- Gives grip and some cushioning under a person's shoe on an aluminium pedal, once under the heel and once under the ball of the foot.
- Datum: on the pedal's flat top, midway between the two pivots of the strap there; x sideways, y along the foot, mm.
- The top is flat for 28 before and behind the datum, over x ±50.
- Strap lugs stand at x ±50 or further out. At the heel a nut reaches in to x −47.3, and its lowest point is 4.4 above the pedal.
- One shape should serve both places.
- Load: up to 1,000 N on a single pad, with twisting as the person turns.
- Indoor shoes, dry floor.
- 40 a year.

Grip calls for rubber, and a flat pad can be cut from sheet. I cut it by laser, which needs no die for 40 pads a year.

The heel is the tighter of the two places, so it sets the size. The pad is 96 mm wide, which leaves 2 mm to each lug. Its edge runs just under the strap's nut. At 3 mm thick it stays 1.4 mm below that nut, so the thickness is limited by the hardware and not by comfort.

Along the foot it is 42 mm, well inside the flat. The full 1,000 N then presses with 1,000 / (96 × 42) = 0.25 MPa, which is light for sheet rubber.

It is glued over its whole area to resist twisting. The corners have a 3 mm radius, since a sharp corner is where a shoe would start to peel it.

The model, in OpenSCAD:

```openscad
// Pedal pad.

$fn = 96;

length = 96;
width = 42;
thickness = 3;
corner_radius = 3;

module pedal_pad() {
    linear_extrude(thickness)
        offset(r = corner_radius)
            square([length - 2 * corner_radius, width - 2 * corner_radius], center = true);
}

pedal_pad();
```
